On a spraying drone's left boom, this piece joins boom, rear wing, fin and rear leg. Measure x outboard from the boom's centre, y aft and z from the ground. The boom's 1.4 mm shell ends at y = 610 (78 mm wide, z = 153 to 277); the fin starts at y = 846 (58 mm wide). Four carbon strips, 12 × 1.5 mm, run along the shell to y = 608.

The wing, 215 mm long and 31 mm thick, crosses from y = 625 between x = ±64, on an 18.8 mm tube at y = 692, z = 267. A removable panel's 10 mm pin enters 24 mm at y = 655. The leg bolts up at y = 822, z = 131, by M5 screws at x = -17 and -3; its foot, 190 mm outboard, may take 440 N. A 66 mm electronics tray slides in from ahead, ending near y = 776, and its cooling air must escape downward. Forty a year.

Several neighbours meet here at different angles, with air and a tray inside. One powder-printed PA12 piece does it without tools.

Spigots 12 mm long take the shell and the fin. Fingers reach forward to y = 550, so each carbon strip has a 58 mm glued lap. A 23.5 mm sleeve guides the wing tube, and a screw from below locks the panel's pin.

The leg sets the wall. 440 N at 190 mm twists the boom with 84 N m. From y = 790 aft the wall is about 4 mm: 84,000 / (2 × 5,450 × 4) = 1.9 MPa in the closed section. Farther forward most of the wall is 1.6 mm, where the same sum gives about 4.3 MPa. Stress close round the pad, the air slots and the drains is higher and needs a test. The leg's screws pull on a metal plate slid into a slot, so they don't thread into nylon.

A baffle and a rear rest guide the tray, and five slots, 44 × 5 mm, let air and water out below. Behind the slots the keel still falls, so with the slots alone water up to 4 mm deep would stay ahead of the leg's pad. Two 4 mm drains through the keel, at x = 0, y = 787 and 802, let it out, one on each side of the step where the wall thickens.

CAD program (CadQuery, mm):

```python
"""Left wing root."""

import math
import cadquery as cq

SKIN, SHELL, WALL = 0.8, 1.4, 1.6  # wing skins, boom and pod shells, sintered walls
BOND, RIM, NOSE_EASE = 0.15, 0.09, 1.5  # bond line; half of it between two rims; set-back of the noses of ribs
DRAFT = 2
LIP = 12  # length of the spigots that shells are bonded on
WEB = 2
SPAR_BORE = 19
PLAY = 0.35
JOINER_D = 18.8
LEAD_IN = 0.8  # at the mouths of the spars' seats and on the spars' ends
CLEAR = {3: 3.4, 4: 4.5, 5: 5.5}  # ISO 273 medium
BOOM = [(-530, 192, 236, 22, 2), (-480, 193, 251, 28, 2), (-406, 199, 257, 28, 2), (-300, 207, 262, 28, 2), (-200, 211, 269, 30, 2.1), (-110, 211, 290, 35, 2.3),
        (-20, 209, 317, 40, 2.6), (80, 203, 330, 43, 2.9), (200, 192, 324, 44, 3), (330, 180, 311, 44, 3), (480, 166, 294, 43, 3), (610, 153, 277, 39, 2.8),
        (740, 139, 263, 34, 2.6), (845, 129, 258, 29, 2.4), (900, 131, 254, 23, 2.2), (930, 148, 246, 14, 2), (942, 178, 226, 7, 2)]
ROOT_SEAM = 610
FIN_SEAM = 846
FIN = [(226, 815, 905, 14, 0.1, 0), (252, 812, 990, 23, 0.15, 0), (285, 828, 1056, 27, 0.15, 0), (330, 905, 1082, 26, 0.1, 0), (380, 992, 1098, 25, 0.05, 0), (424, 1049, 1106, 27, 0, 0)]
LONGERON_Y, LONGERON_Z, LONGERON_W, LONGERON_T, LONGERON_LAP = (20, 608), {"lower": (266, 195), "upper": (306, 260)}, 12, 1.5, 58
TIE_W = 10
VENT_W = 5
VENT_L = 44
VENT_PITCH = 9
VENTS = 5
OUTLET_Y = 735
WEEP_D, ROOT_WEEP_Y = 4, (787, 802)  # drains ahead of the leg's pad, on each side of the step where the wall thickens
HATCH_NOSE = 84
HATCH_TAIL = 524
HATCH_Z = 203
HATCH_SLOPE = 5.2
BAFFLE_Y = 300
FAN_Z = 45
TRAY_W = 66
TRAY_T = 1.5
TONGUE_W = 16
TRAY_END = 470
DUCT = (62, 42)
REAR_Y, REAR_Z, REAR_SHARE, STUB = 625, 264, 0.6, 64
REAR_FOIL = (0, 215, 31, 0)
REAR_SPAR_Y = 67
REAR_SPAR_Z = 3.1
PIN_Y = 30
PIN_Z = 2.5
PIN_D = 10
PIN_OUT = 24
PIN_GROOVE_AT = 10
PIN_GROOVE_D = 7
BEAK_W = 48
REAR_LEG_T = 6
REAR_LEG = dict(start=-26, flats=(42, 104, 8, 8), bends=((-49, 50), (49, 80), (40, 50)), thick=REAR_LEG_T, holes=(-17, -3), plate=(-25, 14))
REAR_LEG_Y = 822
PAD_W = 58
PAD_L = 42
PAD_HOOP = 32  # from this far ahead of the rear leg the wing root's wall is about 4 thick, flush inside with its rear spigot, and takes the leg's moment
NUT_PLATE_W, NUT_PLATE_T, LEG_GRIP = 26, 5, 12.5  # a leg and the floor of its pad are clamped between the screws' heads and a tapped plate
REAR_AT = cq.Location((0, REAR_Y, REAR_Z))
HATCH_AT = cq.Location((0, (HATCH_NOSE + HATCH_TAIL) / 2, HATCH_Z), (1, 0, 0), -HATCH_SLOPE)
FAR = 1200


def sin(degrees):
    return math.sin(math.radians(degrees))


def cos(degrees):
    return math.cos(math.radians(degrees))


def group(*shapes):
    return cq.Workplane().newObject(list(shapes))


def slab(x=(-FAR, FAR), y=(-FAR, FAR), z=(-FAR, FAR)):
    return cq.Solid.makeBox(x[1] - x[0], y[1] - y[0], z[1] - z[0], cq.Vector(x[0], y[0], z[0]))


def rod(a, b, d):
    a, b = cq.Vector(a), cq.Vector(b)
    return cq.Solid.makeCylinder(d / 2, (b - a).Length, a, b - a)


def mouth(at, inward, d):
    """The lead-in of a bore."""
    return cq.Solid.makeCone(d / 2 + LEAD_IN, d / 2 - LEAD_IN, 2 * LEAD_IN, cq.Vector(at), cq.Vector(inward))


def spline(points, periodic=False):
    return cq.Edge.makeSpline([cq.Vector(p) for p in points], periodic=periodic, parameters=[float(k) for k in range(len(points) + periodic)])


def smooth(rows, count):
    """Rows at even steps, on curves that pass through the given ones and never overshoot them."""
    steps = [math.hypot(b[0] - a[0], max(abs(v - u) for u, v in zip(a[1:4], b[1:4]))) for a, b in zip(rows, rows[1:])]
    rates = [[(v - u) / h for u, v in zip(a, b)] for a, b, h in zip(rows, rows[1:], steps)]
    slopes = [rates[0], *([2 * p * q / (p + q) if p * q > 0 else 0 for p, q in zip(a, b)] for a, b in zip(rates, rates[1:])), rates[-1]]
    out = []
    for i in range(count):
        s, k = i * sum(steps) / (count - 1), 0
        while k < len(steps) - 1 and s > steps[k]:
            s, k = s - steps[k], k + 1
        t, h = s / steps[k], steps[k]
        out.append(tuple((1 + 2 * t) * (1 - t) ** 2 * a + t * (1 - t) ** 2 * h * p + t * t * (3 - 2 * t) * b + t * t * (t - 1) * h * q
                         for a, b, p, q in zip(rows[k], rows[k + 1], slopes[k], slopes[k + 1])))
    return out


def station(rows, at):
    """The row at that place along the first column."""
    fine = smooth(rows, 400)
    a, b = next((pair for pair in zip(fine, fine[1:]) if pair[1][0] >= at), fine[-2:])
    return tuple(u + (v - u) * (at - a[0]) / (b[0] - a[0]) for u, v in zip(a, b))


def naca(u):
    return 10 * (0.2969 * math.sqrt(u) - 0.126 * u - 0.3516 * u ** 2 + 0.2843 * u ** 3 - 0.1036 * u ** 4)


def foil_point(row, share, s, inset=0):
    """A point of the upper (share > 0) or lower surface; s runs from 0 at the nose to 1 at the blunt tail."""
    x, nose, tail, thick, z = row
    u = s * s
    high = abs(share) * thick * naca(u) + SKIN * u - inset * (naca(u) if u < 0.3 else 1)
    return x, nose + (tail - nose) * (0.015 * s + 0.985 * u) + inset * max(1 - u / 0.3, 0) ** 2, z + math.copysign(1, share) * (RIM + high)


def foil_wire(row, share, inset=0, least=1.2):
    """A whole section, which ends where it gets thinner than least."""
    end = 1
    while foil_point(row, share, end, inset)[2] - foil_point(row, share - 1, end, inset)[2] < least:
        end -= 0.001
    top, low = ([foil_point(row, side, end * k / 10, inset) for k in range(11)] for side in (share, share - 1))
    top[0] = low[0] = (*top[0][:2], row[4])
    return cq.Wire.assembleEdges([spline(top), cq.Edge.makeLine(cq.Vector(top[-1]), cq.Vector(low[-1])), spline(low[::-1])])


def eased(row):
    """A section that leaves more room for glue where a formed skin runs thick, most at the nose."""
    x, nose, tail, thick, z = row
    return x, nose + NOSE_EASE, tail - NOSE_EASE, thick - RIM, z


def wing(rows, share=0.5, inset=0):
    return cq.Solid.makeLoft([foil_wire(row, share, inset) for row in rows])


def hull(rows, count, inset=0):
    """A body along y through rounded sections that lean in from x = 0 by the draft."""
    rows, wires = smooth(rows, count), []
    for k, (y, z0, z1, half, n) in enumerate(rows):
        a, b = rows[max(k - 1, 0)], rows[min(k + 1, count - 1)]
        low, top, side = (inset * min(math.hypot(1, (b[i] - a[i]) / (b[0] - a[0])), 1.6) for i in (1, 2, 3))
        z0, z1, points = z0 + low, z1 - top, []
        for turn in range(0, 181, 15):
            r = (abs(cos(turn)) ** n + abs(sin(turn)) ** n) ** (-1 / n)
            x = (half - side) * r * sin(turn) if turn < 180 else 0
            points.append((x, y, (z0 + z1) / 2 - ((z1 - z0) / 2 - x * sin(DRAFT)) * r * cos(turn)))
        wires.append(cq.Wire.assembleEdges([spline(points), spline([(-x, y, z) for x, y, z in points[::-1]])]))
    return cq.Solid.makeLoft(wires)


def egg_point(row, turn):
    z, nose, tail, half, blunt, beak = row
    turn -= 14 * sin(2 * turn)
    x = half * sin(turn) * (1 + blunt * cos(turn)) / math.hypot(1, blunt)
    return cq.Vector(x, (nose + tail) / 2 - (tail - nose) / 2 * cos(turn) - (beak * math.exp(-(x / BEAK_W) ** 2) if cos(turn) > 0 else 0), z)


def stack(rows, count):
    """A body along z through egg-shaped plans."""
    return cq.Solid.makeLoft([cq.Wire.assembleEdges([spline([egg_point(row, turn) for turn in range(0, 360, 12)], periodic=True)])
                              for row in smooth(rows, count)])


FIT, DEEP = SHELL + BOND, SHELL + BOND + 2.4  # outside and inside of a spigot, from the shell's face


def boom(inset=0):
    return hull(BOOM, 50, inset)


SPIGOT = boom(FIT)
SPIGOT_SIDE = cq.Workplane(obj=SPIGOT).faces(">X").val()


def on_skin(outside, toward):
    """The point where a line from outside first meets the body of the spigots."""
    line = cq.Edge.makeLine(outside, outside + toward * 100)
    return min((v.Center() for v in line.intersect(SPIGOT).Vertices()), key=lambda p: (p - outside).Length)


def rear_wing(x0, x1, inset=0):
    return wing([(x0, *REAR_FOIL), (x1, *REAR_FOIL)], REAR_SHARE, inset)


def rear_core(x0, x1):
    """The room for what is bonded between the rear wing's skins."""
    return wing([eased((x, *REAR_FOIL)) for x in (x0, x1)], REAR_SHARE, SKIN + BOND)


JOINER_HOLE = JOINER_D + PLAY


def notch(corners):
    """A prism across the boom."""
    return cq.Workplane("YZ", origin=(-80, 0, 0)).polyline(corners).close().extrude(160).val()


def strip_drop(strip):
    """How far the sole of a leg lies under its pad."""
    return -min(place.toTuple()[0][2] for place in strip_places(strip)) + strip["thick"]


def strip_places(strip):
    """The start and end of each flat on the strip's upper face, with x along it."""
    place, out = cq.Location((strip["start"], 0, 0)), []
    for flat, bend in zip(strip["flats"], (*strip["bends"], None)):
        out.append(place)
        place = place * cq.Location((flat, 0, 0))
        out.append(place)
        if bend:
            angle, r = bend
            centre = r if angle > 0 else -r - strip["thick"]
            place = place * cq.Location((0, 0, centre), (0, 1, 0), -angle) * cq.Location((0, 0, -centre))
    return out


REAR_PAD_Z = strip_drop(REAR_LEG)


def leg_socket(strip, y, z):
    """What is cut in a pad: the screws' holes, and the slot that the nut plate slides into from inboard."""
    sole, half = z - strip["thick"], (NUT_PLATE_W + PLAY) / 2
    floor = sole + LEG_GRIP
    return [slab((-PAD_W, strip["plate"][1]), (y - half, y + half), (floor, floor + NUT_PLATE_T + PLAY)),
            *(rod((x, y, sole), (x, y, floor + NUT_PLATE_T + 2.5), CLEAR[5]) for x in strip["holes"])]


def longeron_z(which, y):
    (y0, y1), (z0, z1) = LONGERON_Y, LONGERON_Z[which]
    return z0 + (z1 - z0) * (y - y0) / (y1 - y0)


def longeron(which, grow=0):
    """A flat strip sprung against the inside of the left shell; with grow, the groove that it lies in."""
    wires, (y0, y1) = [], LONGERON_Y
    for k in range(15):
        y = y0 - grow + (y1 - y0 + 2 * grow) * k / 14
        middle = on_skin(cq.Vector(100, y, longeron_z(which, y)), cq.Vector(-1, 0, 0))
        normal = SPIGOT_SIDE.normalAt(middle)
        out = cq.Vector(normal.x, 0, normal.z).normalized() * math.copysign(1, normal.x)
        up = cq.Vector(-out.z, 0, out.x) * (LONGERON_W / 2)
        a, b = (on_skin(middle + up * way + out * 20, out * -1) for way in (-1, 1))
        wide, outside, inside = (b - a).normalized() * grow, out * (2 * grow), out * -(LONGERON_T + BOND * bool(grow))
        wires.append(cq.Wire.makePolygon([a - wide + outside, b + wide + outside, b + wide + inside, a - wide + inside], close=True))
    return cq.Solid.makeLoft(wires)


def longeron_grooves():
    left = [longeron(which, 1.5) for which in LONGERON_Z]
    return [*left, *(groove.mirror("YZ") for groove in left)]


def in_bay(x=(-FAR, FAR), y=(-FAR, FAR), z=(-FAR, FAR)):
    return slab(x, y, z).moved(HATCH_AT)


def duct(y):
    """The opening that the loaded tray passes, with the grooves that it slides in."""
    return [in_bay((-w / 2, w / 2), y, (FAN_Z - h / 2, FAN_Z + h / 2)) for w, h in (DUCT, (TRAY_W + 2 * PLAY, TRAY_T + PLAY))]


def vents(y):
    """Through the boom's keel: the fan draws air past the battery and blows it through the controllers' fins, and water drains."""
    keel = station(BOOM, y)[1]
    return cq.Workplane("XY", origin=(0, y, keel - 6)).rarray(VENT_PITCH, 1, VENTS, 1).slot2D(VENT_L, VENT_W, 90).extrude(22)


def pin_screw():
    x, z = STUB - PIN_OUT + PIN_GROOVE_AT, PIN_Z - PIN_GROOVE_D / 2 - 8
    return rod((x, PIN_Y, z - 6), (x, PIN_Y, z + 8), 5).moved(REAR_AT)


def weep(y):
    keel = station(BOOM, y)[1]
    return rod((0, y, keel - 1), (0, y, keel + 6), WEEP_D)


def make_left_wing_root():
    """The boom where the rear wing crosses it, with the longerons' laps, the tray's guides and the rear leg's pad."""
    span, lap = slab(y=(ROOT_SEAM, FIN_SEAM)), LONGERON_Y[1] - LONGERON_LAP
    fingers = [notch([(y, longeron_z(which, y) + dz) for y, dz in ((lap, -10), (ROOT_SEAM + 4, -10), (ROOT_SEAM + 4, 10), (lap, 10))]) for which in LONGERON_Z]
    spar_y, spar_z = REAR_Y + REAR_SPAR_Y, REAR_Z + REAR_SPAR_Z
    front_spigot = SPIGOT.intersect(slab(y=(ROOT_SEAM - LIP, ROOT_SEAM + 1)).fuse(*fingers, slab(y=(lap, lap + TIE_W))))
    rear_spigot = SPIGOT.intersect(slab(y=(FIN_SEAM - 1, FIN_SEAM + LIP)))
    leg_pad = (
        cq.Workplane("XY", origin=(-2, REAR_LEG_Y, REAR_PAD_Z))
        .placeSketch(cq.Sketch().rect(PAD_W - 8, PAD_L).vertices().fillet(8))
        .extrude(32, taper=6)
    )
    root = (
        cq.Workplane(obj=boom().intersect(span))
        .union(group(rear_wing(-STUB, STUB - BOND).moved(REAR_AT)))
        .union(group(stack(FIN, 12).intersect(span)))
        .union(group(front_spigot, rear_spigot))
        .union(group(rear_core(-STUB - LIP, 1 - STUB).intersect(slab(y=(8, 170))).moved(REAR_AT)))
        .union(leg_pad)
        .cut(slab(z=(0, REAR_PAD_Z), y=(REAR_LEG_Y - PAD_L / 2, FIN_SEAM - 2)))
    )

    pad = [slab(y=(REAR_LEG_Y - 17, REAR_LEG_Y + 17), z=(0, REAR_PAD_Z + 15)), slab(y=(REAR_LEG_Y, FIN_SEAM), z=(0, REAR_PAD_Z + 4))]
    baffle = in_bay(y=(BAFFLE_Y, BAFFLE_Y + WEB))
    rest = in_bay(y=(TRAY_END - 5, TRAY_END + 2), z=(FAN_Z - 3, FAN_Z + 3))
    through = (BAFFLE_Y - 1, BAFFLE_Y + WEB + 1)
    root = (
        root.cut(group(boom(DEEP + 0.8).intersect(slab(y=(lap - 1, ROOT_SEAM + LIP))).cut(baffle)))
        .cut(group(boom(DEEP).intersect(slab(y=(ROOT_SEAM + LIP, FIN_SEAM + 2 * LIP))).cut(*pad, rest)))
        .cut(group(boom(WALL).intersect(slab(y=(ROOT_SEAM + LIP / 2, REAR_LEG_Y - PAD_HOOP))).cut(rest)))
        .cut(group(*duct(through), in_bay((-16, 16), through, (FAN_Z + DUCT[1] / 2 + 4, FAN_Z + DUCT[1] / 2 + 11)), *longeron_grooves()))
        .cut(group(in_bay((-TONGUE_W / 2 - PLAY, TONGUE_W / 2 + PLAY), (TRAY_END - 6, TRAY_END), (FAN_Z - (TRAY_T + PLAY) / 2, FAN_Z + (TRAY_T + PLAY) / 2))))
    )

    hollow = rear_wing(4 - STUB, STUB - 2, WALL).cut(slab((STUB - PIN_OUT - 3, FAR), (PIN_Y - 8, PIN_Y + 8))).moved(REAR_AT)
    ribs = [rear_wing(x - 1.5, x + 1.5, 1).intersect(slab(y=(40, 80))).moved(REAR_AT) for x in (-STUB + 9, 0)]
    root = (
        root.cut(group(hollow.cut(boom(0.3).intersect(slab(y=(REAR_Y + 120, FAR))))))
        .cut(group(rear_wing(-STUB - 2 * LIP, 6 - STUB, 3.4).intersect(slab(y=(13, 160))).moved(REAR_AT)))
        .union(rod((-STUB - LIP, spar_y, spar_z), (STUB - 1, spar_y, spar_z), SPAR_BORE + 4.5))
        .union(group(*ribs))
        .cut(group(rod((-100, spar_y, spar_z), (100, spar_y, spar_z), JOINER_HOLE), rod((30, 94, 2.6), (STUB + 1, 94, 2.6), 22).moved(REAR_AT)))
        .cut(group(rod((STUB - PIN_OUT - 1, PIN_Y, PIN_Z), (STUB + 1, PIN_Y, PIN_Z), PIN_D + PLAY).moved(REAR_AT), pin_screw()))
        .cut(group(*(mouth((x, spar_y, spar_z), (way, 0, 0), JOINER_HOLE) for x, way in ((-STUB - LIP, 1), (STUB - BOND, -1)))))
        .cut(vents(OUTLET_Y))
        .cut(group(*leg_socket(REAR_LEG, REAR_LEG_Y, REAR_PAD_Z)))
        .cut(group(*(weep(y) for y in ROOT_WEEP_Y)))
    )
    return root


result = make_left_wing_root()
```
